Inside a robot's forearm a long hollow shaft drives the wrist's roll reducer. The two machined end pieces exist; you design what joins them. Each has a spigot 61.95 mm in diameter and 40 mm long, behind a shoulder 78 mm in diameter. The shoulders are 1,800 mm apart, and the joint must be permanent.

The shaft's bearings are 1.88 m apart. It turns at up to 1,420 rpm and passes 75 N m at peak, in both directions. A second shaft, 42 mm in diameter, runs through its whole length, and a ring that steadies it will be bonded in near the middle, 61.7 mm outside. Whirling must stay well above running speed. Weight counts, because it hangs on the arm. 60 a year.

Both spigots and the bonded ring ask for a 62 mm bore from end to end. Drawn precision tube comes close to it, so the part is a plain length of 70 × 4 mm tube in weldable S355, sawn to 1,800 mm. As drawn, though, its bore can be some 0.3 mm over or under, and one below 61.95 mm won't take the spigots. The order must ask for 62.0 to 62.3 mm right through, and a tube that comes tighter is honed to 62.0 mm. In a loose bore the spigots don't centre themselves, so the end pieces are held between centres for the weld. The 78 mm shoulders leave a 4 mm step outside the tube for the weld.

Torque is no issue: 75 N m on this section gives about 3 MPa. Whirling is what I check. With a second moment of area of 453,000 mm⁴ and 6.5 kg/m, the bare tube on bearings 1.88 m apart whirls near 3,200 rpm, more than twice the running speed. The inner shaft's weight will lower that somewhat, so it is to be tested.

The tube weighs 11.7 kg. A thicker wall would add weight and hardly raise the whirling speed, since stiffness and mass grow together.

CAD program (CadQuery, mm):

```python
"""Roll tube."""

import cadquery as cq

FOREARM = 2000
BULKHEAD = -220
ROLL_X = -340  # the roll reducer's seat, from the wrist centre
ROLL_REAR = BULKHEAD - 26
ROLL_FRONT = FOREARM + ROLL_X + 34
ROLL_TUBE = (70, 4, ROLL_FRONT - ROLL_REAR - 140)  # diameter, wall, length


def round_tube(d, wall, length):
    return cq.Workplane("XY").circle(d / 2).circle(d / 2 - wall).extrude(length)


result = round_tube(*ROLL_TUBE)
```
